- The lid of a magnetic separator: bottles go in through it, and the whole unit hangs from it when carried.
- Datum: underside on the posts, z = 0, on the drum's axis.
- Posts: sixteen, 10 mm, on a 180 mm circle every 22.5° from the x axis, each with an M3 x 25 button-head screw from above that must reach z = -8.2. Around the screw, an O-ring 7 outside with 1.5 mm cord is sunk in the post's upper end.
- Sleeve: outside 238, seat 233, upper end at z = 9.8, sealed by an O-ring 233 outside with 3 mm cord.
- Well liner: outside 108.8, bore 103, upper end at z = 10, sealed by an O-ring with 2 mm cord.
- Two handles: M8 bolts at x = ±80, y = ±62, reaching 9.5 mm into the plate. The feet extend to radius 116.
- Each handle may pull up with 480 N.
- No leaks into the drum. Water, 70 % ethanol, 4 to 40 °C. 300 a year.

The handles' feet ask for a 240 mm disc. I turn it from 6061, so that spigot, socket and both O-ring grooves share one axis, then drill it and anodise it black.

It is 18 mm thick: an 8 mm rim over a 10 mm spigot of 232.7 mm. That depth gives the M8 holes room to be blind. They are 14 mm deep with 11.5 mm of thread, and 4 mm of metal stays below, or 2 mm under the drill's point, so nothing leaks through.

The 109 mm socket takes the liner against a lip with a 103 mm mouth, chamfered by 0.6 mm to lead the bottle in. Groove floors of 228.2 and 112 mm squeeze each cord by a fifth.

The M3 heads sit 1.2 mm deep, which gives the screws their reach. Their holes go right through, so the posts' O-rings seal against the flat underside around them. If four of them took the whole 480 N, each would see 24 MPa.

The model, in CadQuery:

```python
"""Top plate."""

import cadquery as cq

DRUM_D = 240
RIM_T, RIM_R = 8, 1
TOP_SPIGOT = 10
SPIGOT_PLAY = 0.3
TOP_T = RIM_T + TOP_SPIGOT
SEAT_D = 233
SPIGOT_D = SEAT_D - SPIGOT_PLAY
WELL_D, LEAD_IN = 103, 0.6
BREAK = 0.4
SOCKET_D = 109
SOCKET_H = TOP_SPIGOT
SLEEVE_RING = (SEAT_D, 3)
MOUTH_RING = (SOCKET_D + 3, 2)
SQUEEZED, GROOVE_W = 0.8, 1.3  # a groove's depth and width, in cords
RING_Z = TOP_SPIGOT / 2
SCREWS, SCREW_R = 16, 90
TOP_CLEAR = 3.4
SINK_D, SINK_H = 6.2, 1.2
HANDLE_X, BOLT_Y = 80, 62
BOLT_M = 8
BOLT_CORE = 6.8
BOLT_TAP_H, BOLT_DRILL_H = 11.5, 14  # blind, so that the drum stays shut

INNER = cq.selectors.RadiusNthSelector(0)
OUTER = cq.selectors.RadiusNthSelector(-1)


def groove_size(ring):
    """Outer diameter, inner diameter and width of an O-ring's room."""
    outer, cord = ring
    return outer, outer - 2 * SQUEEZED * cord, GROOVE_W * cord


def groove(ring, z):
    outer, inner, width = groove_size(ring)
    return (
        cq.Workplane("XY", origin=(0, 0, z))
        .circle(outer / 2)
        .circle(inner / 2)
        .extrude(width / 2, both=True)
    )


spigot = (
    cq.Workplane("XY")
    .circle(SPIGOT_D / 2)
    .circle(SOCKET_D / 2)
    .extrude(SOCKET_H)
    .faces("<Z").edges().chamfer(BREAK)
)

flange = (
    cq.Workplane("XY", origin=(0, 0, TOP_SPIGOT))
    .circle(DRUM_D / 2)
    .circle(WELL_D / 2)
    .extrude(RIM_T)
    .faces(">Z").edges(OUTER).fillet(RIM_R)
    .faces(">Z").edges(INNER).chamfer(LEAD_IN)
    .faces("<Z").edges(OUTER).chamfer(BREAK)
)

plate = (
    spigot.union(flange)
    .cut(groove(SLEEVE_RING, RING_Z))
    .cut(groove(MOUTH_RING, RING_Z))
)

plate = (
    plate.faces(">Z").workplane(origin=(0, 0, TOP_T))
    .polarArray(SCREW_R, 0, 360, SCREWS)
    .cboreHole(TOP_CLEAR, SINK_D, SINK_H)
    .faces(">Z").workplane(origin=(0, 0, TOP_T))
    .rarray(2 * HANDLE_X, 2 * BOLT_Y, 2, 2)
    .cboreHole(BOLT_CORE, BOLT_M, BOLT_TAP_H, BOLT_DRILL_H)
)

result = plate
```
